At the lower end of a delivery drone's winch line, this piece joins the line to the hook and lets the parcel turn without twisting it. Its base sits on a plastic disc 3 mm thick, which it clamps against the hook, whose M10 stud stands 12 mm above the disc; at the top comes a 2 mm braided line with a stopper knot. When wound in, it centres itself in a 6 mm eye that flares to 14 mm at its underside, and must first push up a 2 mm switch plunger that hangs 6.7 mm below that underside, 10.5 mm from the line; it carries 50 N, and 150 N in the proof test, in all weathers, and 1,000 are made yearly.

Every surface that matters here is round, so the cap is turned from 6061-T6 bar, 23 mm across and 38 high, and then cross drilled.

An M10 thread in the base takes all 12 mm of the stud, and the wide base spreads the clamping force on the plastic disc. A turning parcel could unscrew it, so an M4 set screw locks it on the stud.

The line enters by a 3 mm hole in the top and is knotted inside an 11 mm cross hole. The knot is reached from either side. On bare metal it would be no swivel under the parcel: with a friction of 0.15 at a mean radius of 2.5 mm, 50 N would hold it with 0.15 x 50 x 2.5 = 19 N mm, and the soft line twists through many turns before it pulls that hard. So the 8.5 mm bore runs on to a flat seat 31.5 mm above the base, for a stainless thrust ball bearing of 3 x 8 x 3.5 mm between metal and knot; 6.5 mm of metal stay above it. Even with a friction of 0.01, for stiff grease, the bearing holds the knot with only 0.01 x 50 x 2.75 = 1.4 N mm. It is threaded on the line before the knot is tied, and packed with waterproof grease, which also helps to keep its loose washers in the bore when the line is slack.

The mouth of the 3 mm hole is rounded to 1 mm and polished, as a sharp edge would chafe the line when the hook swings.

The top is a cone, from 8 mm at the tip to 23 over a height of 7. The tip finds the 14 mm flare even when the hook swings. The cone's shoulder meets the plunger before the tip enters the eye, so the switch trips before the cap seats.

The part in build123d (millimetres):

```python
"""Swivel cap."""

from math import radians, tan
from build123d import *

SWIVEL_H = 38
CAP_LOCK_Z = 6  # a set screw locks the cap on its stud
Y = Vector(0, 1, 0)
CUT = Mode.SUBTRACT


def slope(angle):
    return tan(radians(angle))


def pin(at, way, d, length, draft=0, mode=Mode.ADD):
    """A round boss or hole in the part that is being built; it narrows by the draft."""
    plane = Plane(at, z_dir=way)
    add(Solid.make_cone(d / 2, d / 2 - length * slope(draft), length, plane) if draft else Solid.make_cylinder(d / 2, length, plane), mode=mode)


def ring(points, plane=Plane.XY):
    return Wire.make_polygon([plane.from_local_coords(p) for p in points])


def turned(profile, mode=Mode.ADD):
    """A profile of (radius, z) revolved about z."""
    revolve(Face(ring(profile, Plane.XZ)), Axis.Z, mode=mode)


STUD_D = 10
STUD_L = 12
SWIVEL_D, KNOT_Z, KNOT_D = 23, 24, 11
BEARING_SEAT, MOUTH_R = 31.5, 1  # the knot turns on a thrust ball bearing 3 x 8 x 3.5

with BuildPart() as cap:
    turned([(STUD_D / 2, 0), (SWIVEL_D / 2, 0), (SWIVEL_D / 2, SWIVEL_H - 7), (4, SWIVEL_H), (1.5, SWIVEL_H), (1.5, BEARING_SEAT), (4.25, BEARING_SEAT), (4.25, STUD_L + 3), (STUD_D / 2, STUD_L + 3)])  # M10
    fillet(cap.edges().group_by(Axis.Z)[-1].sort_by(SortBy.LENGTH)[0], MOUTH_R)  # polished, to spare the line
    pin((0, -SWIVEL_D, KNOT_Z), Y, KNOT_D, 2 * SWIVEL_D, mode=CUT)  # the line's stopper knot sits in here
    pin((0, 0, CAP_LOCK_Z), Y, 4, SWIVEL_D, mode=CUT)  # M4

result = cap.part
```
